- Job: keeps the inner rings of two ball bearings apart on the output shaft of a geared servo motor.
- Shaft journal: 35.02 mm diameter.
- Inner rings: 35 mm bore with 1 mm edge chamfers; their faces end at 43.6 mm diameter.
- Distance: the outer rings are held 8 mm apart by a separate ring of 55 mm bore. The inner rings need the same distance.
- Load: up to 620 N of thrust passes from one inner ring to the other.
- Motion: turns with both rings at 260 rpm.
- Surroundings: clean and sealed from outside.
- Needed: 3,000 a year.

This ring only carries compression, so plain S235 is enough, turned and parted from bar, then ground on both end faces.

Its length is 8 mm, the distance between the outer rings. A different length would load the two bearings against each other. Parting alone can be out by about 0.1 mm, so this ring and the outer rings' spacer are ground together, face by face in the same setting, and must match within 0.02 mm. The model doesn't carry this limit; the drawings of both rings must. The bore is 35.1 mm and slides over the 35.02 mm journal without a press.

The outside is 42 mm. That stays inside the inner rings' 43.6 mm faces, so the spacer cannot touch a seal, and it leaves 6.5 mm to the outer ring's spacer. After the edge chamfers, contact runs from 37 to 41.4 mm diameter, about 271 mm². Thrust of 620 N makes 2.3 N/mm² there. All edges have 0.3 mm chamfers, which keep burrs off the bearing faces.

The model, in FreeCAD:

```python
"""Bearing spacer."""

import FreeCAD as App
import Part
from FreeCAD import Vector

SMALL_EDGE = 0.3
OUTPUT_BEARING = (35, 62, 14)  # 6007: bore, outside, width
SPACER_LENGTH = 8
SPACER_D = 42


def ring_section(bore, outside, length, inner_edge, outer_edge):
    inner, outer = bore / 2, outside / 2
    points = [
        Vector(inner + inner_edge, 0, 0),
        Vector(outer - outer_edge, 0, 0),
        Vector(outer, 0, outer_edge),
        Vector(outer, 0, length - outer_edge),
        Vector(outer - outer_edge, 0, length),
        Vector(inner + inner_edge, 0, length),
        Vector(inner, 0, length - inner_edge),
        Vector(inner, 0, inner_edge),
    ]
    return Part.Face(Part.makePolygon(points + points[:1]))


section = ring_section(OUTPUT_BEARING[0] + 0.1, SPACER_D, SPACER_LENGTH, SMALL_EDGE, SMALL_EDGE)
spacer = section.revolve(Vector(0, 0, 0), Vector(0, 0, 1), 360)

result = spacer
Part.show(result)
```
